- Sets the opening of a divider. A nut runs along it and holds one leg against a spring, so it works in tension.
- Datum: axis of the anchor post, an 8 mm diameter post with an M4 x 0.7 hole right through. The screw must lock there and never turn.
- Next along it: a sliding post, 8 mm in diameter with a 4.2 mm bore, its axis 11 to 41 mm from the datum.
- Then a 6 mm loose collar and a 12 mm long M4 nut, both moving with that post.
- A screwed-on stop, 7.6 mm long, takes 4.5 mm of the free end and meets the nut at full opening.
- With its stop the screw may reach 85 mm from the datum.
- Load: 410 N pull with the tool jammed shut, 460 N between nut and stop when jammed open.
- Oil, filings, damp; 20,000 a year.

The stack at full opening sets the length. The screw starts 3.5 mm behind the datum, then come 41 mm to the sliding post, 4 mm of its radius, 6 mm of collar, 12 mm of nut and 4.5 mm in the stop: 71 mm. With the stop fitted it reaches about 71 mm from the datum, inside the 85 mm allowed.

It is a 4 mm rod with M4 x 0.7 threads and 0.5 mm chamfers to start them. The anchor end has 7.5 mm of thread, then 5.5 mm is left plain. The screw is driven home to the end of that thread and locked with compound, so it can't follow the nut. The remaining thread serves the nut and the stop.

At 460 N the thread's 8.8 mm² stress area sees about 52 MPa in tension, which soft C10C wire carries. Bending from the posts' tipping, with the tool jammed shut, is to be tested. It is cut to length, the plain band is upset, the threads are rolled and the piece is thinly nickel plated.

CAD program (CadQuery, mm):

```python
"""Screw. The end in the anchor post lies on z = 0."""

import cadquery as cq

THREAD = 4
SCREW_L = 71

result = (
    cq.Workplane("XY")
    .circle(THREAD / 2)
    .extrude(SCREW_L)
    .edges("%CIRCLE")
    .chamfer(0.5)
)
```
